Thin-bottomed microplates can bow when they are spun at 2,000 x g and more. Something soft is needed between the wells and the aluminium tray on which the plate's skirt stands.

From the middle of the tray's floor:
- the skirt leaves at least 112 x 74 mm clear;
- the outermost of the 96 well centres are 99 x 63 mm apart;
- the lowest wells end 1 mm above the floor, and the skirt must still stand on the tray;
- two flush screw heads, 6.8 mm across, lie on the long centreline, 45 mm either side of the middle, and should be sealed from spills.

The plates can press with up to 8.3 kN. Cleaning is with neutral detergent, 70% ethanol and steam at 121 C. It stays in the tray for good. 600 a year are needed.

Steam and ethanol point to EPDM, which stands both. The part is a plain rectangle laser-cut from sheet, so it needs no mould.

The thickness comes from the gap, less room for the glue. A 1 mm sheet would fill the gap: with 0.1 mm of glue and a sheet 0.1 mm oversize, the pad would stand 0.2 mm too high and lift the skirt off the tray. So the sheet is 0.8 mm thick, within 0.1 mm either way, on at most 0.1 mm of glue: 0.9 + 0.1 = 1 mm at most. The lowest wells can then sink by up to 0.3 mm before the pad backs them. The outline is 101 x 67 mm. That reaches past the outermost well centres by 1 mm at the ends and 2 mm at the sides, and stays at least 3.5 mm inside the skirt.

It also runs 2.1 mm past the screw heads, so a pad bonded all over its underside seals them. If the whole load came on the rubber, the pressure would be 8,300 / (101 x 67) = 1.2 MPa, which a thin bonded sheet can bear.

The model, in CadQuery:

```python
"""Pad. White rubber on the tray's closed floor: it lies inside the lowest plate's skirt and backs the wells."""

import cadquery as cq

PAD_L, PAD_W, PAD_T = 101, 67, 0.8  # leaves 0.2 of the gap under an SBS plate's lowest wells for glue and an oversize sheet

pad = cq.Workplane("XY").rect(PAD_W, PAD_L).extrude(PAD_T)

result = pad
```
